A robot's housing is 484 mm wide inside and 70 mm high, and its lid carries up to 15 N. This rib runs across the middle from side wall to side wall. Datum: the rib's centre, x along it, z up.

Each side wall is 3 mm thick with an upright slot of 30.6 x 3.2 mm at z = 0. Floor and lid, also 3 mm thick, have slots of 30.6 x 3.2 mm at x = ±45 and ±170. Two lengthwise ribs, 3 mm thick, cross at x = ±90. They are lowered on from above and are slotted from their lower edge to just past mid-height.

Cables must pass: two of 3 mm at x = ±15, z = -8, and one of 3 mm at x = -22, z = 0, all with plugs on their ends. The air is dry. We build 20 a year, with one rib in each.

The crossing ribs come down from above, so this one needs half-laps that open upward: 3.2 mm wide and 35.3 mm deep, at x = ±90. The three ribs then stand up by themselves while walls and floor are glued on.

It is a 3 mm MDF panel, laser cut, 484 x 70 mm. Tabs 30 mm long enter floor, lid and side walls and end flush with their outer faces.

A window of 60 x 30 mm in the middle passes the three cables with their plugs. Its centre is 8 mm below the rib's, level with the two motor cables, which leaves 28 mm of board above it and 12 mm below. Even if the strip above the window took the whole bending moment of 15 N at mid-span, its stress would be 15 x 484/4 / (3 x 28²/6) = 4.6 MPa, low for MDF. At a half-lap 34.7 mm of board is left, and the stress is 7.5 x 152 / (3 x 34.7²/6) = 1.9 MPa. Two more windows of the same size lie at x = ±200. All have 5 mm corner radii to avoid sharp notches.

CAD program (FreeCAD, mm):

```python
"""Cross rib, drawn lying flat: x along it, y up (the brief's z), thickness from z = 0 to 3. Origin: the middle of one face."""

import FreeCAD as App
import Part
from FreeCAD import Vector

T = 3  # MDF
PLAY, END_PLAY = 0.2, 0.6  # a slot is so much wider, and so much longer, than its tab; the width is set by a trial joint
SLOT = T + PLAY
SHORT_TAB = 30
BOX, BOX_H = 490, 70  # outside the walls; between floor and lid
INSIDE = BOX - 2 * T
FLOOR_Z = 65  # underside
FLOOR_TOP = FLOOR_Z + T
BOX_MID = FLOOR_TOP + BOX_H / 2
RIB_X = 90
CROSS_RIB_TABS = (-170, -45, 45, 170)
WINDOW, WINDOW_R, WINDOW_Z = (60, 30), 5, 95  # cable openings in the ribs
CROSS_WINDOW_X = 200
SIDES = (-1, 1)


def plates(points, length, width):
    return [
        Part.makeBox(length, width, T, Vector(x - length / 2, y - width / 2, 0))
        for x, y in points
    ]


def round_corners(plate, radius):
    upright = [e for e in plate.Edges if e.BoundBox.ZLength > T / 2]
    return plate.makeFillet(radius, upright)


def box_rib(places, windows):
    tabs = [(x, y) for x in places for y in (-BOX_H / 2, BOX_H / 2)]
    openings = plates([(x, WINDOW_Z - BOX_MID) for x in windows], *WINDOW)
    body = plates([(0, 0)], INSIDE, BOX_H)[0]
    body = body.multiFuse(plates([(0, 0)], BOX, SHORT_TAB) + plates(tabs, SHORT_TAB, 2 * T))
    return body.cut([round_corners(opening, WINDOW_R) for opening in openings])


rib = box_rib(CROSS_RIB_TABS, (-CROSS_WINDOW_X, 0, CROSS_WINDOW_X))
rib = rib.cut(plates([(s * RIB_X, BOX_H / 2) for s in SIDES], SLOT, BOX_H + END_PLAY))  # half-laps, open upward

result = rib.removeSplitter()
Part.show(result)
```
